- Main hinge pin of a hand clamping tool: two jaws turn on it, 8.5° each way, many times a day.
- Datum: the tool's midplane. The jaws' lobes lie side by side and together fill 11.9 mm; both have 8 mm reamed holes.
- Head side: a thrust washer 1 mm thick, 8 mm bore. Nut side: an M6 washer 1.6 mm thick and an M6 locknut 7 mm high.
- The nut must be tightened hard, yet the jaws must stay free, with about 0.1 mm of end play.
- A latch plate, lying 9.1 to 10.6 mm from the midplane, comes to rest against this bolt's head.
- Load: up to 7.4 kN across the joint between the lobes.
- Ordinary metric spanners; rain and dust.
- 30,000 a year.

A nut that is tight on a joint that is free calls for a shoulder. The shank is 13 mm long, against 12.9 mm of lobes and thrust washer. The nut clamps only its own washer on the step, and 0.1 mm of play remains whatever the torque.

The shank is ground to 7.9 mm for 0.1 mm of play in the holes. The lobes meet in one plane, so it works in single shear: 7.4 kN / 49 mm² = 151 MPa. No thread lies in the joint.

At this volume the bolt is cold headed from 23MnB4 wire, thread rolled, hardened, ground and zinc plated against the rain. The M6 end is 9.5 mm long and passes right through washer and nut.

The hexagon is 10 mm across flats and 4 mm high. It reaches 11 mm from the midplane, past the outer face of the latch, so the latch can't ride over it.

CAD program (CadQuery, mm):

```python
"""Jaw bolt. z = 0 is the underside of the head, 7 mm from the tool's midplane; the shank points to -z."""

import math

import cadquery as cq

PIVOT_HOLE = 8
PLAY = 0.1
PIVOT_THREAD = 6
NECK = 12
THRUST_WASHER = (8, 14, 1)  # DIN 988, under the jaw bolt's head
PIVOT_HEAD = (10, 4)
JAW_BOLT = (*PIVOT_HEAD, PIVOT_HOLE - PLAY, THRUST_WASHER[2] + NECK, PIVOT_THREAD, 9.5)
HEAD_R, HEAD_CHAMFER = 0.6, 0.11  # times the size across flats


def hexagon(flats, height):
    """A hexagon with chamfered corners, standing on z = 0."""
    prism = cq.Workplane("XY").polygon(6, flats / math.cos(math.pi / 6)).extrude(height)
    return (
        cq.Workplane("XY")
        .circle(HEAD_R * flats)
        .extrude(height)
        .faces(">Z")
        .edges()
        .chamfer(HEAD_CHAMFER * flats)
        .intersect(prism)
    )


def shoulder_bolt(flats, height, shank, length, thread, beyond):
    bolt = hexagon(flats, height)
    for size, reach in ((shank, length), (thread, length + beyond)):
        bolt = bolt.union(cq.Workplane("XY").circle(size / 2).extrude(-reach))
    return bolt.faces("<Z").edges().chamfer(0.6)


result = shoulder_bolt(*JAW_BOLT)
```
